An electric motor is bolted to its machine by this piece, which also holds the front bearing. All depths run back from the mounting face: the face follows IEC 60072 FF100 (90 mm square, 80 mm pilot 3 mm high, four 7 mm holes on a 100 mm circle), the 35 x 11 mm bearing starts at 4.5 mm and is kept in by a 1.5 mm bore circlip, and a 15 mm shaft passes through with a circlip whose lugs sweep 21.7 mm just ahead of the bearing. Behind it comes an aluminium housing with a 73 mm bore, sealed by a 70 x 1.5 O-ring and held by M4 screws from the front at (±35.5, ±25.2), whose heads may not stand above the mounting face; the potted winding begins at 23.4 mm, the bearing brings 471 N sideways and 170 N along the shaft at up to 100 °C, and 12,000 are needed yearly.

Hub, ribs and pocket would be a lot of milling 12,000 times a year, so I die-cast the piece in A380 and machine only the seats, faces and holes. The plate is 8 mm thick. A 72.96 mm spigot, 6 mm long, centres the housing and carries the O-ring groove.

The bearing hub ends at 20 mm, 3.4 mm short of the winding. Six ribs tie it to the spigot across a cored pocket. The bearing's outer ring rests on a wall with a 24 mm opening, which the circlip lugs clear by over 1 mm a side; a 0.5 mm relief keeps that wall off the bearing's seal.

At 100 °C aluminium grows about 0.03 mm away from the steel ring, so a light press fit would let it creep. The seat is 35.02 mm instead, which leaves a film for retaining compound. The M4 counterbores go 4.2 mm below the mounting face, so a 4 mm head sits 0.2 mm under it.

The model, in FreeCAD:

```python
"""Front flange."""

import FreeCAD as App
import Part
from FreeCAD import Vector
from math import cos, hypot, radians, sin, sqrt, tan

FLANGE_W, FLANGE_CORNER_D, FLANGE_T = 90, 117, 8
STOCK = 0.5  # left on cast faces that are machined
LEAD_IN, CAST_R = 0.5, 0.8
PILOT_D, PILOT_H, RECESS_D, RECESS_FLOOR = 80, 3, 71, 1.5
BOLT_CIRCLE, BOLT_HOLE_D, BOLT_CHAMFER, OPENING_D = 100, 7, 0.3, 24
SMALL_SEAT_D = 73
SPIGOT_L = 6
SPIGOT_PLAY = 0.04
SPIGOT_WALL = 3.5
GROOVE_AT = 2
GROOVE_W = 2
GROOVE_DEPTH = 1.2
M4_CLEAR = 4.5
M4_HEAD_SEAT_D = 7.5
FLANGE_SCREW_XY, FLANGE_SCREW_SEAT = (35.5, 25.2), 4.2
BEARING_D = 35
BEARING_W = 11
FRONT_BEARING_AT, FRONT_HUB_END, HUB_D = 4.5, 20, 43
RELIEF_D, RELIEF_DEPTH = 30, 0.5
BORE_GROOVE_D = 37
BORE_GROOVE_W = 1.6
LOCATING_SEAT_D = BEARING_D + 0.02  # the front outer ring is bonded in, which also seals the seat
RIB_T = 3

ORIGIN, X_AXIS, Z_AXIS = Vector(0, 0, 0), Vector(1, 0, 0), Vector(0, 0, 1)


def polar(r, angle):
    return r * cos(radians(angle)), r * sin(radians(angle))


def corners(x, y):
    return [(x, y), (-x, y), (-x, -y), (x, -y)]


def half_section(*points):
    """The section of a round feature from (diameter, z) pairs, to be revolved about z."""
    outline = [Vector(d / 2, 0, z) for d, z in points]
    return Part.Face(Part.makePolygon(outline + outline[:1]))


def revolve(section):
    return section.revolve(ORIGIN, Z_AXIS, 360)


def clipped_square(width, corner_d, z):
    """A square whose corners are turned off."""
    a, r = width / 2, corner_d / 2
    b, c = sqrt(r * r - a * a), r / sqrt(2)
    edges = []
    for k in range(4):
        turn = App.Rotation(Z_AXIS, 90 * k)
        p1, p2, p3, p4 = [turn.multVec(Vector(x, y, z)) for x, y in [(a, -b), (a, b), (c, c), (b, a)]]
        edges += [Part.LineSegment(p1, p2).toShape(), Part.Arc(p2, p3, p4).toShape()]
    return Part.Wire(edges)


def cylinders(places, d, z, height):
    return [Part.makeCylinder(d / 2, height, Vector(x, y, z)) for x, y in places]


def rims(shape, z, *diameters):
    """The round edges of these diameters at height z."""
    level = [e for e in shape.Edges if isinstance(e.Curve, Part.Circle) and abs(e.CenterOfMass.z - z) < 0.01]
    return [e for e in level if any(abs(2 * e.Curve.Radius - d) < 0.01 for d in diameters)]


def spigot(seat_d, face, way):
    """(diameter, z) along a spigot with an O-ring groove, from its root on a face to its tip."""
    d, root = seat_d - SPIGOT_PLAY, seat_d - 2 * GROOVE_DEPTH
    steps = [(d, 0), (d, GROOVE_AT), (root, GROOVE_AT), (root, GROOVE_AT + GROOVE_W), (d, GROOVE_AT + GROOVE_W),
             (d, SPIGOT_L - LEAD_IN), (d - 2 * LEAD_IN, SPIGOT_L)]
    return [(across, face + way * along) for across, along in steps]


def drafted_rib(at, length, width, z, height, taper):
    """A rib along x, centred at x = at, that narrows upwards on all sides."""
    x, y, inset = length / 2, width / 2, height * tan(radians(taper))
    # a wedge narrows along its own y, so it is stood up afterwards
    rib = Part.makeWedge(-x, 0, -y, inset - y, inset - x, x, height, y, y - inset, x - inset)
    rib.rotate(ORIGIN, X_AXIS, 90)
    rib.translate(Vector(at, 0, z))
    return rib


def rib_joints(shape, angles, top):
    """The edges where the ribs meet the floor, the hub and the pocket wall."""
    joints = []
    for edge in shape.Edges:
        centre = edge.CenterOfMass
        if not FRONT_BEARING_AT - 0.1 < centre.z < top + 0.1:
            continue
        if isinstance(edge.Curve, Part.Line) and centre.z > top - 0.01:
            continue  # the ribs' own top edges stay sharp
        if not 21 < hypot(centre.x, centre.y) < 33.5:
            continue
        for angle in angles:
            local = App.Rotation(Z_AXIS, -angle).multVec(centre)
            if local.x > 0 and abs(local.y) < 2:
                joints.append(edge)
                break
    return joints


def flange_casting():
    """The flange as it leaves the die, parted at its front face."""
    rim, back, tip = -PILOT_H - STOCK, FLANGE_T + STOCK, FLANGE_T + SPIGOT_L + STOCK
    pocket_d = SMALL_SEAT_D - 2 * SPIGOT_WALL
    casting = Part.makeLoft([clipped_square(FLANGE_W + 0.2, FLANGE_CORNER_D + 0.2, -STOCK),
                             clipped_square(FLANGE_W - 0.3, FLANGE_CORNER_D - 0.3, back)], True)
    casting = casting.fuse(revolve(half_section((0, rim), (PILOT_D + 0.8, rim), (PILOT_D + 1.2, -STOCK), (0, -STOCK))))
    casting = casting.fuse(revolve(half_section((0, back), (SMALL_SEAT_D + 1.2, back), (SMALL_SEAT_D + 0.7, tip), (0, tip))))
    casting = casting.cut(revolve(half_section((0, rim), (RECESS_D + 0.2, rim), (RECESS_D - 1.2, RECESS_FLOOR), (0, RECESS_FLOOR))))
    casting = casting.makeFillet(1.5, rims(casting, RECESS_FLOOR, RECESS_D - 1.2))
    # ribbed pocket round the bearing hub
    casting = casting.cut(revolve(half_section((0, FRONT_BEARING_AT), (pocket_d - 1.2, FRONT_BEARING_AT), (pocket_d, tip), (0, tip))))
    casting = casting.fuse(revolve(half_section((0, FRONT_BEARING_AT), (HUB_D + 1.4, FRONT_BEARING_AT),
                                                (HUB_D, FRONT_HUB_END + STOCK), (0, FRONT_HUB_END + STOCK))))
    casting = casting.makeFillet(1.5, rims(casting, FRONT_BEARING_AT, HUB_D + 1.4, pocket_d - 1.2))
    rib_angles = [30 + 60 * k for k in range(6)]
    rib = drafted_rib((HUB_D + pocket_d) / 4, 14, RIB_T + 0.6, FRONT_BEARING_AT - 0.5, 8, 3.5)
    casting = casting.fuse([rib.rotated(ORIGIN, Z_AXIS, angle) for angle in rib_angles])
    casting = casting.makeFillet(CAST_R, rib_joints(casting, rib_angles, FRONT_BEARING_AT - 0.5 + 8))
    casting = casting.cut(revolve(half_section(
        (0, RECESS_FLOOR), (OPENING_D - 1.4, RECESS_FLOOR), (OPENING_D - 0.6, FRONT_BEARING_AT + STOCK),
        (BEARING_D - 1.9, FRONT_BEARING_AT + STOCK), (BEARING_D - 0.6, FRONT_HUB_END + STOCK), (0, FRONT_HUB_END + STOCK))))
    return casting.makeFillet(CAST_R, rims(casting, -STOCK, PILOT_D + 1.2) + rims(casting, back, SMALL_SEAT_D + 1.2)
                              + rims(casting, FRONT_BEARING_AT + STOCK, BEARING_D - 1.9))


BOLT_HOLES = [polar(BOLT_CIRCLE / 2, 45 + 90 * k) for k in range(4)]
BORE_GROOVE_AT = FRONT_BEARING_AT + BEARING_W
PILOT_CHAMFER = 0.4

past = FLANGE_CORNER_D + 2
flange = flange_casting()
# mounting face and pilot
flange = flange.cut(revolve(half_section(
    (past, 0), (PILOT_D, 0), (PILOT_D, PILOT_CHAMFER - PILOT_H), (PILOT_D - 2 * PILOT_CHAMFER, -PILOT_H),
    (0, -PILOT_H), (0, -5), (past, -5))))
# back face and spigot
flange = flange.cut(revolve(half_section(
    (past, FLANGE_T), *spigot(SMALL_SEAT_D, FLANGE_T, 1), (60, FLANGE_T + SPIGOT_L), (60, FRONT_HUB_END), (past, FRONT_HUB_END))))
# shaft opening, relief for the bearing's seal, bearing seat and circlip groove
flange = flange.cut(revolve(half_section(
    (0, RECESS_FLOOR), (OPENING_D + 2 * LEAD_IN, RECESS_FLOOR), (OPENING_D, RECESS_FLOOR + LEAD_IN),
    (OPENING_D, FRONT_BEARING_AT - RELIEF_DEPTH), (RELIEF_D, FRONT_BEARING_AT - RELIEF_DEPTH), (RELIEF_D, FRONT_BEARING_AT),
    (LOCATING_SEAT_D, FRONT_BEARING_AT), (LOCATING_SEAT_D, BORE_GROOVE_AT), (BORE_GROOVE_D, BORE_GROOVE_AT),
    (BORE_GROOVE_D, BORE_GROOVE_AT + BORE_GROOVE_W), (LOCATING_SEAT_D, BORE_GROOVE_AT + BORE_GROOVE_W),
    (LOCATING_SEAT_D, FRONT_HUB_END - LEAD_IN), (LOCATING_SEAT_D + 2 * LEAD_IN, FRONT_HUB_END), (HUB_D + 2, FRONT_HUB_END),
    (HUB_D + 2, FRONT_HUB_END + 1), (0, FRONT_HUB_END + 1))))
flange = flange.cut(cylinders(BOLT_HOLES, BOLT_HOLE_D, 0, FLANGE_T))
flange = flange.makeChamfer(BOLT_CHAMFER, rims(flange, 0, BOLT_HOLE_D))
flange = flange.cut(cylinders(corners(*FLANGE_SCREW_XY), M4_CLEAR, 0, FLANGE_T))
# the counterbores nick the pilot
flange = flange.cut(cylinders(corners(*FLANGE_SCREW_XY), M4_HEAD_SEAT_D, -PILOT_H, PILOT_H + FLANGE_SCREW_SEAT))

result = flange.removeSplitter()
Part.show(result)
```
